- Back wall of a 1.7 kg walking robot's torso; 1,000 a year. Datum: midway between the hip axes, x to the robot's left, z up.
- Two hip servos bear on its front. Axes: x ±32, z 0. M2 threads: 7 mm either side of each axis at z 20.5, and on the axis line at z 27.5. A removable 20 mm disc turns on each axis.
- Side boards: M2 nuts at x ±48.5, z 44, 55, 76 and 86.5.
- Circuit board: M3 screws at x ±27, z 41 and 83. Backward falls land here.
- Lead openings: 19 × 11 for a grommet at (-5, 12); neck lead at (0, 70.5); shoulder leads at (±38.5, 81.5).
- Hold a 7 mm leg bundle at (±41, 33), slanting 20°, and a 5 mm arm bundle at (±38.5, 73), 22 mm behind the wall.
- Load: 17 N on one hip, acting 32 mm from its axis.

Nearly everything here is a hole at a given place in a flat wall, so I laser-cut it from 1.5 mm 5052-H32 aluminium and powder coat it.

The hip load is 17 N and 17 × 32 = 544 N mm. Shared over one servo's three screws, the worst takes about 36 N, which is 36 ÷ (2 × 1.5) = 12 MPa on the hole.

The lower edge is cut back to at least 11.5 mm from each hip axis. The 20 mm disc clears it by 1.5 mm and can be fitted with the frame in place.

The arm bundles need support 22 mm behind the wall. Two tabs, 7 mm wide with 23 mm of flat, are lanced from the sheet and bent back, which saves two brackets and their screws. Reliefs beside each root keep the bend from tearing. A 3 mm hole in each tab, and a pair of them at each leg bundle, take cable ties. The tabs are bent in a simple wiping die in an arbor press, with a punch 7 mm wide that passes through the 10 mm window round each tab; 2,000 bends a year need no more.

The part in CadQuery (millimetres):

```python
"""Rear frame."""

from math import cos, radians, sin
import cadquery as cq

T = 1.5  # load-bearing sheet; every inside bend radius is one thickness
M2_CLEAR = 2.4
M3_CLEAR = 3.4
RELIEF = T  # beside a bend that ends inside its blank
LEG_WRAP_D = 7
ARM_WRAP_D = 5
BAND_HOLE, BAND_SEAT = 3, 0.65  # its hole, and from the hole's middle to where the band bears
HORN_PCD = 14
MOUNT_AT = 20.5  # centre of the case's own hole circle
MOUNT_HOLES = [(-HORN_PCD / 2, -MOUNT_AT), (HORN_PCD / 2, -MOUNT_AT), (0, -MOUNT_AT - HORN_PCD / 2)]
HIP_X = 32
TORSO_TOP = 91.5
FRAME_EDGE = [(17.5, -6), (20, 6.5), (24.5, 10), (28.8, 12), (28.8, 24), (35.2, 24), (35.2, 12), (40.5, 8), (48.5, 31), (57, 37), (57, TORSO_TOP)]
FRAME_SPARE_HOLES = [(9.6, 0), (HIP_X - HORN_PCD / 2, 13.5), (HIP_X + HORN_PCD / 2, 13.5)]
FRAME_SCREW_X, FRAME_SCREW_Z, BACK_SCREW_Z = 48.5, (55, 76), (44, 86.5)
REAR_WINDOW = (38.5, 81.5, 10, 5)  # for the shoulder servos' leads
ARM_TAB = (38.5, 72, 7, 23)  # x, root, wide, long: lanced from the rear frame, and the arm's leads are tied to it
LEG_TIE, LEG_TIE_SLANT = (41, 33), 20  # where the leg's leads are tied to the rear frame
GROMMET = (19, 11)
GROMMET_R = 3
REAR_GROMMET = (-5, 12)
NECK_WINDOW = (0, 70.5, 10, 6)  # for the neck servo's lead
CONTROL_HOLES = (54, 42)
CONTROL_Z = 62


def both_sides(points):
    return [*points, *[(-x, y) for x, y in reversed(points) if x]]


HIP_HOLES = [(side * HIP_X + y, -z) for side in (-1, 1) for y, z in MOUNT_HOLES]
FRAME_SCREWS = [(side * FRAME_SCREW_X, z) for side in (-1, 1) for z in FRAME_SCREW_Z]
BACK_SCREWS = [(side * FRAME_SCREW_X, z) for side in (-1, 1) for z in BACK_SCREW_Z]
BOARD_HOLES = [(x * CONTROL_HOLES[0] / 2, y * CONTROL_HOLES[1] / 2) for x in (-1, 1) for y in (-1, 1)]
CONTROL_POSTS = [(x, CONTROL_Z + y) for x, y in BOARD_HOLES]
LEG_TIE_SPAN = LEG_WRAP_D / 2 + BAND_SEAT
LEG_TIE_HOLES = both_sides([(LEG_TIE[0] + e * cos(radians(LEG_TIE_SLANT)), LEG_TIE[1] + e * sin(radians(LEG_TIE_SLANT))) for e in (-LEG_TIE_SPAN, LEG_TIE_SPAN)])
mirrored = lambda window: [window, (-window[0], *window[1:])]

# the wall, flat: its y is the torso's height
frame = (
    cq.Workplane("XY")
    .polyline(both_sides(FRAME_EDGE))
    .close()
    .extrude(T)
    .edges("|Z")
    .fillet(1)
    .faces(">Z")
    .workplane(origin=(0, 0, 0))
    .pushPoints(HIP_HOLES + FRAME_SCREWS + BACK_SCREWS)
    .hole(M2_CLEAR)
    .pushPoints(both_sides(FRAME_SPARE_HOLES))
    .hole(2)
    .pushPoints(CONTROL_POSTS)
    .hole(M3_CLEAR)
    .pushPoints(LEG_TIE_HOLES)
    .hole(BAND_HOLE)
)
openings = [(*window, 1) for window in [*mirrored(REAR_WINDOW), NECK_WINDOW]]
openings.append((*REAR_GROMMET, *GROMMET, GROMMET_R))
for x, z, wide, high, r in openings:
    frame = frame.cut(cq.Workplane("XY", origin=(x, z, 0)).rect(wide, high).extrude(T).edges("|Z").fillet(r))

at, root, wide, long = ARM_TAB
side, bottom = wide / 2 + RELIEF, -(long + 3.5 * T)
window = (
    cq.Workplane("XY", origin=(0, root, 0))
    .moveTo(-side, 0)
    .threePointArc((-(wide + RELIEF) / 2, RELIEF / 2), (-wide / 2, 0))
    .lineTo(wide / 2, 0)
    .threePointArc(((wide + RELIEF) / 2, RELIEF / 2), (side, 0))
    .lineTo(side, bottom)
    .lineTo(-side, bottom)
    .close()
    .extrude(T)
    .edges("|Z and <Y")
    .fillet(1)
)

# the bend and its tab, drawn from the side
c = cos(radians(45))
tip = -T - long
tab = (
    cq.Workplane("YZ")
    .moveTo(root, T)
    .threePointArc((root - 2 * T * c, 2 * T * c - T), (root - 2 * T, -T))
    .lineTo(root - 2 * T, tip)
    .lineTo(root - T, tip)
    .lineTo(root - T, -T)
    .threePointArc((root - T * c, T * c - T), (root, 0))
    .close()
    .extrude(wide / 2, both=True)
    .edges("|Y")
    .fillet(1)
    .faces("<Y")
    .workplane(origin=(0, 0, tip + ARM_WRAP_D + BAND_SEAT))
    .hole(BAND_HOLE)
)

for x in (-at, at):
    frame = frame.cut(window.translate((x, 0, 0))).union(tab.translate((x, 0, 0)))

result = frame
```
